Round the opening for a mower's cutter, a rubber bellows has to be held tight against the underside of the chassis floor, and this part presses on its flange. The flange is 1.2 mm thick and reaches out to a radius of 70 mm, with a sealing bead 0.4 mm high at 59.5 mm and eight 6.1 mm holes on a 129 mm circle, in line with pilot holes for 2.9 mm screws in the floor. The bellows' folds bulge out to a radius of 55 mm, and the cutter's guard rises to 21 mm below the floor; hose jets and wet grass reach the joint, and 50,000 are needed a year.

The seal depends on even pressure at a bead that lies 5 mm inside the screws, with about 50 mm between one screw and the next. A flat strip would bow there. This ring is a channel: a 2.3 mm plate with a rim along each edge, 5 mm deep in all. The inner rim runs along the bead's inner edge.

Overtightened screws would crush the rubber, so eight collars of 5.9 mm pass through the flange's holes and meet the floor. They are 1.2 mm high. Flange and bead together measure 1.6 mm, so the bead is squeezed by 25% whatever the torque.

The ring starts at a radius of 57 mm, clear of the folds, and covers the flange's outer edge. Glass-filled nylon is stiff and doesn't rust, and injection moulding gives plate, rims and collars in one shot from a plain two-part mould.

The model, in CadQuery:

```python
"""Clamp ring. z is 0 on the underside of the bellows' flange, through which the ring's collars reach up to the chassis floor."""

import math
import cadquery as cq

SMALL_CLEAR = 3.3
CLAMP_PCD = 129
CLAMP_SCREWS = 8
RUBBER = 1.2


def polar(r, angle):
    return r * math.cos(math.radians(angle)), r * math.sin(math.radians(angle))


def lean(height, draft):
    return abs(height) * math.tan(math.radians(draft))


def clamp_screws():
    return [polar(CLAMP_PCD / 2, 360 * (k + 0.5) / CLAMP_SCREWS) for k in range(CLAMP_SCREWS)]


ring = (
    cq.Workplane("XZ")
    .polyline([(57, 0), (71.5, 0), (71.4, -5), (69.4, -5), (69.3, -2.3), (59.2, -2.3), (59.1, -5), (57.1, -5)])
    .close()
    .revolve(360, (0, 0, 0), (0, 1, 0))
)

collar = cq.Solid.makeCone(5.9 / 2, 5.9 / 2 - lean(RUBBER + 1, 1), RUBBER + 1, cq.Vector(0, 0, -1))
collars = cq.Workplane("XY").pushPoints(clamp_screws()).eachpoint(lambda loc: collar.moved(loc))
holes = (
    cq.Workplane("XY", origin=(0, 0, -3))
    .pushPoints(clamp_screws())
    .circle(SMALL_CLEAR / 2)
    .extrude(RUBBER + 3)
)

result = ring.union(collars).cut(holes)
```
